The spray tank of a drone hangs from four points under the landing-gear tubes. At each point this part bridges the space between frame and tank, and the tank must come off from below without loosening the frame. Heights are from the tank's top face.

- Frame: a flat seat 19.5 mm above the tank. An M4 bolt comes down through it and sticks out 8.5 mm; this part also secures that bolt.
- Tank: plastic, with an 8 mm hole. Inside it a metal sleeve, 6.5 mm outside, ends level with the top face.
- An M4 screw comes up through the sleeve and stands 10 mm above the tank.
- Load: 80 N downward at each point in a 3 g landing.
- Washed daily, with crop chemicals about.
- 480 a year.

Two M4 screws meet on one axis, so the simplest bridge is a long round nut. I turn it from 6061 bar and tap it M4 from end to end. The frame bolt fills the upper 8.5 mm and the tank screw the lower 10 mm, which leaves 1 mm between their tips. Taking out the lower screw frees the tank, but undoing that screw drags the post round in the direction that unscrews it from the frame bolt, and a fully round body would give a spanner no hold. So the body has two flats, 7 mm across and 6 mm high, just above the flange, and a 7 mm spanner holds the post still while the tank screw is undone. They leave 1.5 mm round the thread.

The length is the full 19.5 mm, so the post tightens against the frame's seat. A body of 8 mm leaves 2 mm round the thread. At the flats 35 mm² remain, which carry 80 N at about 2 MPa, so strength doesn't decide here. The outside is knurled for running the post up by hand. Hand-tight isn't enough to secure the frame bolt against the rotors' vibration, so the bolt's thread gets medium threadlocker and the spanner tightens the post.

At the tank's end a flange, 13 mm across and 1.5 mm thick, covers the 8 mm hole. The metal sleeve bears on it, and the plastic round the hole rests flat.

The model, in OpenSCAD:

```openscad
// Tank post.

$fn = 96;

ARM_Z = 478;
PLATE_T = 1.5;
HUB_GAP = 38;
HUB_FLOOR = ARM_Z - HUB_GAP / 2;
HUB_BOTTOM = HUB_FLOOR - PLATE_T;
SADDLE_H = 15;
HOOP_Z = HUB_BOTTOM - SADDLE_H;
TANK_Z = 408;
SPACER_D = 8;
POST_FLANGE = [13, 1.5];
POST_FLATS = [7, 6];  // across and high, for a 7 mm spanner
TANK_POST_L = HOOP_Z - SADDLE_H - TANK_Z;

// A round piece, from the (diameter, z) corners of its half section.
module turned(points) {
    rotate_extrude()
        polygon([for (p = points) [p[0] / 2, p[1]]]);
}

module post() {
    flange = POST_FLANGE[0];
    lip = POST_FLANGE[1];
    across = POST_FLATS[0];
    high = POST_FLATS[1];

    difference() {
        turned([
            [4, 0], [flange, 0], [flange, lip],
            [SPACER_D, lip], [SPACER_D, TANK_POST_L], [4, TANK_POST_L]
        ]);  // M4, knurled

        // the spanner's flats
        for (side = [-1, 1])
            translate([0, side * (across + flange) / 2, lip + high / 2])
                cube([flange, flange, high], center = true);
    }
}

post();
```
